Between the two arms of a spray fork, a middle nozzle wets the near side of the plant. This part carries the liquid to it. Datum: outer face of the fork's tee.
- Tee: stainless, with a socket of 10.1 mm bore, 6 mm deep, and an 8 mm waterway.
- Far end: closed by a stainless plug with a 7.9 mm spigot, 5 mm long, and a 2 mm head. The nozzle on it adds 11 mm.
- The plant's near edge is 136 mm from the datum. The nozzle's tip should stay 50 to 80 mm from it.
- Water-based plant sprays, up to 6 bar. The end may be pushed sideways with 15 N.
- Quantity: 10 a year.

Socket, spigot and waterway all point to standard 10 × 1 mm tube. Its 8 mm bore carries on the tee's waterway without a step. I take stainless 304, like the parts that it joins, so that it withstands the sprays and can be silver-soldered at both ends.

The length comes from the spraying distance. Of 64 mm, 6 mm sit in the tee and 58 mm stand out. With plug head and nozzle the tip is at 71 mm, which leaves 65 mm to the plant, the middle of the range.

The wall has plenty in hand. A 15 N push at the tip gives 15 × 71 = 1.07 N·m at the tee, or 18 MPa in a section of 58 mm³. Six bar adds 0.6 × 4 / 1 = 2.4 MPa. So the piece is simply sawn square and deburred.

CAD program (build123d, mm):

```python
"""Centre pipe, along z. z = 0 is its end in the tee's socket, 6 mm inside the tee's outer face."""

from build123d import *

FORK_D = 10
FORK_WALL = 1
CENTRE_PIPE_L = 64
UP = (0, 0, 1)
LOW = (Align.CENTER, Align.CENTER, Align.MIN)


def at(origin, z_dir=UP, x_dir=None):
    return Plane(origin=origin, z_dir=z_dir, x_dir=x_dir).location


def rod(d, length, starts=((0, 0, 0),), way=UP, mode=Mode.ADD):
    with Locations(*[at(p, way) for p in starts]):
        Cylinder(d / 2, length, align=LOW, mode=mode)


with BuildPart() as pipe:
    rod(FORK_D, CENTRE_PIPE_L)
    rod(FORK_D - 2 * FORK_WALL, CENTRE_PIPE_L, mode=Mode.SUBTRACT)

result = pipe.part
```
